An instrument's zero is set with a small screwdriver through a hole in the side of its round plastic cap. Between settings the hole must be closed against splashes (IP44).

- Hole: 2.6 mm across, square to the surface, through a wall 1.8 mm thick.
- The cap's outside has a radius of 23.5 mm at that height.
- Free depth behind the wall: at least 3 mm.
- The user takes the part out with a fingernail and pushes it back by hand, many times over the years, without tools.
- It must not fall out when the instrument is knocked or hangs upside down.

Temperature 0 to 60 °C; 2,000 pieces a year.

Getting hold of it is the harder half of the job. The head is a flat tab only 1 mm thick and 4.2 mm wide, which runs 6 mm to one side of the stem before its round end. The cap curves away beneath it, and at the tip the gap is about 1.4 mm, enough for a fingernail.

The stem is 2.8 mm across in a 2.6 mm hole, so it seals along the whole wall. Just behind the wall it swells to a 3.1 mm bead, which holds the plug in. The bead slopes both ways and so goes in and comes out by hand, and the nose narrows to 2.4 mm to find the hole.

A blind 1.3 mm hollow lets the bead give as it passes. The head closes the hollow, so no water gets through.

NBR is compression moulded, with the mould parted under the head. The bead is small enough to strip out.

The model, in build123d:

```python
"""Zero plug."""

from build123d import *

EDGE = 0.2  # from the wall back to the bead's crest; also how much smaller across the nose is than the hole
WALL = 1.8
ZERO_HOLE_D = 2.6  # in line with the zero trimmer's side screw
PLUG_D, PLUG_PROUD = 4.2, 1
PLUG_TAB = 6  # the head runs on to the rear, where the wall falls away and a nail gets under it
PLUG_STEM_D, PLUG_BEAD_D, PLUG_HOLLOW_D, PLUG_NOSE = 2.8, 3.1, 1.3, 1.2  # hollow, so that the bead gives

with BuildPart() as plug:
    with BuildSketch():
        SlotCenterPoint((0, PLUG_TAB / 2), (0, 0), PLUG_D)
    extrude(amount=PLUG_PROUD)
    fillet(plug.edges().group_by(Axis.Z)[-1], 0.4)
    with BuildSketch(Plane.XZ):  # stem, and a bead that slopes both ways
        Polygon((PLUG_HOLLOW_D / 2, 0), (PLUG_HOLLOW_D / 2, -WALL - PLUG_NOSE), (ZERO_HOLE_D / 2 - EDGE / 2, -WALL - PLUG_NOSE),
                (PLUG_BEAD_D / 2, -WALL - EDGE), (PLUG_STEM_D / 2, -WALL), (PLUG_STEM_D / 2, 0), align=None)
    revolve()

result = plug.part
```
